One sheet of the stator core in a six-pole servo motor. Radii are from the axis; the lead duct is at 0°.

- The core is 70 mm long. The field alternates at 200 Hz.
- It is shrunk into an aluminium bore of 80.0 mm and must still grip after an 80 K rise.
- Inside it turns a rotor 39.8 mm across at its largest.
- Nine hand-wound coils lie in a single layer. Each spans 60° and has 28 turns of two 0.67 mm wires, in a slot liner 0.25 mm thick.
- Two 4 mm dowels at 240° reach in to radius 38 and slide along the core.
- A flat lead duct, 4 mm wide and 2.2 mm high, runs along the core inside the bore. It also runs on ahead of the core, where the bore narrows to 78.6 mm.
- 140,000 a year.

Nine coils in a single layer need 18 slots. At 140,000 sheets a year a progressive die is justified, and 0.5 mm M400-50A keeps the eddy losses moderate at 200 Hz. The sheets are blued in steam, which insulates them and still lets the stack be welded.

The outside is 80.1 mm. Its 0.1 mm of grip loses about 0.07 mm to an 80 K rise. The bore is 40.4 mm and clears the rotor by 0.3 mm.

The teeth have parallel flanks 3.6 mm apart, so their flux density stays even, and the slots widen outward to round bottoms. Their 2 mm mouths let the wires in by hand.

Six notches, 4.2 mm wide, lie behind teeth, where the yoke is deepest. They take welds and dowels, with floors at radius 37.6. The one for the duct goes down to 37.0, so that the duct's top, at 39.2, also passes the narrower bore's radius of 39.3.

The model, in build123d:

```python
"""Lamination. The lead duct's notch, at 0° in the brief, is at 90° here, on +Y."""

from math import cos, dist, radians, sin, tan
from build123d import *

BORE_D = 80
DOWEL_D = 4
SHEET_T = 0.5
STATOR_D, STATOR_BORE = BORE_D + 0.1, 40.4
SLOTS, TOOTH_W, SLOT_TOP, SLOT_BOTTOM, SLOT_MOUTH = 18, 3.6, 21.6, 34.2, 2
SLOT_PITCH = 360 / SLOTS
SLOT_CENTRE = (SLOT_BOTTOM + TOOTH_W / 2) / (1 + sin(radians(SLOT_PITCH / 2)))
SLOT_R = SLOT_BOTTOM - SLOT_CENTRE
NOTCHES, NOTCH_W, NOTCH_FLOOR, NOTCH_R = 6, DOWEL_D + 0.2, 37.6, 0.4
STATOR_TURN = -60  # one notch lines up with the brake leads and one with the dowels
DUCT_FLOOR = 37
OUTLET_ANGLE = 30


def polar(radius, angle):
    return radius * cos(radians(angle)), radius * sin(radians(angle))


def outline(corners):
    """A sketch of corners (x, y) or (x, y, radius)."""
    with BuildSketch() as shape:
        Polygon(*[c[:2] for c in corners], align=None)
        for radius in sorted({c[2] for c in corners if len(c) > 2}):
            fillet([v for v in shape.vertices() if any(c[2:] == (radius,) and dist(c[:2], (v.X, v.Y)) < 1e-4 for c in corners)], radius)
    return shape.sketch


def slot_half_width(x, inset=0):
    """Half the width of a slot at x; the teeth have parallel flanks."""
    half = radians(SLOT_PITCH / 2)
    return x * tan(half) - (TOOTH_W / 2 + inset) / cos(half)


def slot_room(inset, start):
    """A round-bottomed slot on the x axis from x = start outward, less inset at its flanks and bottom."""
    x, y = polar(SLOT_R - inset, 90 + SLOT_PITCH / 2)
    with BuildSketch() as room:
        with BuildLine():
            Polyline((SLOT_CENTRE + x, y), (start, slot_half_width(start, inset)), (start, -slot_half_width(start, inset)), (SLOT_CENTRE + x, -y))
            ThreePointArc((SLOT_CENTRE + x, -y), (SLOT_BOTTOM - inset, 0), (SLOT_CENTRE + x, y))
        make_face()
    return room.sketch


def notch_corners(floor):
    """A notch in the yoke, on the x axis: it takes a weld seam, the dowels or the brake leads' duct."""
    out = STATOR_D / 2 + 1
    return [(floor, -NOTCH_W / 2, NOTCH_R), (out, -NOTCH_W / 2), (out, NOTCH_W / 2), (floor, NOTCH_W / 2, NOTCH_R)]


YOKE_NOTCHES = [(OUTLET_ANGLE - STATOR_TURN + k * 360 / NOTCHES, NOTCH_FLOOR if k else DUCT_FLOOR) for k in range(NOTCHES)]

with BuildPart() as lamination:
    with BuildSketch():
        Circle(STATOR_D / 2)
        Circle(STATOR_BORE / 2, mode=Mode.SUBTRACT)
        with PolarLocations(0, SLOTS):
            add(slot_room(0, SLOT_TOP), mode=Mode.SUBTRACT)
        with PolarLocations(SLOT_TOP, SLOTS):
            Rectangle(2 * (SLOT_TOP - STATOR_BORE / 2) + 1, SLOT_MOUTH, mode=Mode.SUBTRACT)
        for angle, floor in YOKE_NOTCHES:
            with PolarLocations(0, 1, angle):
                add(outline(notch_corners(floor)), mode=Mode.SUBTRACT)
    extrude(amount=SHEET_T)

result = lamination.part
```
